Our kebab robot stands on six levelling feet under its base tubes. We need the piece that passes each foot's load into the tube; 360 a year.

Datum is the foot's upright axis, at the tube's underside. The tube is 304 steel, 40 mm wide, 60 mm high, with 3 mm walls and 4 mm outside corners. It has a 22 mm hole on the axis, through which the foot's M20 stem rises inside. Below your piece sits an M20 nut, 30 mm across flats and 18 mm high, which will be welded on. At the nearest foot the base ends 62 mm from the axis, measured along the tube.

The loaded spit stands almost over one foot, so allow 7 kN upward through the nut. The floor is wet and greasy.

A nut pressing on the bare tube would bend its 3 mm underside between the side walls. Taking the 7 kN at the edge of the hole, 7.5 mm from the middle of each side wall, and a 30 mm width of metal, the stress would be 3,500 × 7.5 / 45 = 583 MPa. A 6 mm plate brings it to 3,500 × 7.5 / 180 = 146 MPa, under the 205 MPa yield of 304 steel.

So it is a 6 mm plate, laser cut from the same steel as the tube to weld well and stand the wet.

It is 40 mm wide, flush with the tube; the tube's rounded corners then leave a groove for the weld on both long sides. The length of 120 mm gives long weld runs and stays within the 62 mm at the end of the base. A 22 mm hole clears the stem, and the corners are rounded to 3 mm.

CAD program (CadQuery, mm):

```python
"""Foot plate. Its underside, where the nut sits, is z = 0; the tube's underside, the brief's datum, is z = 6. The tube runs along y."""

import cadquery as cq

NARROW = 40
FOOT_PLATE = (NARROW, 120, 6)
FOOT_THREAD = 20

w, length, t = FOOT_PLATE
foot_plate = (
    cq.Workplane("XY")
    .rect(w, length)
    .extrude(t)
    .edges("|Z")
    .fillet(3)
    .faces(">Z")
    .workplane(origin=(0, 0, t))
    .hole(FOOT_THREAD + 2)
)

result = foot_plate
```
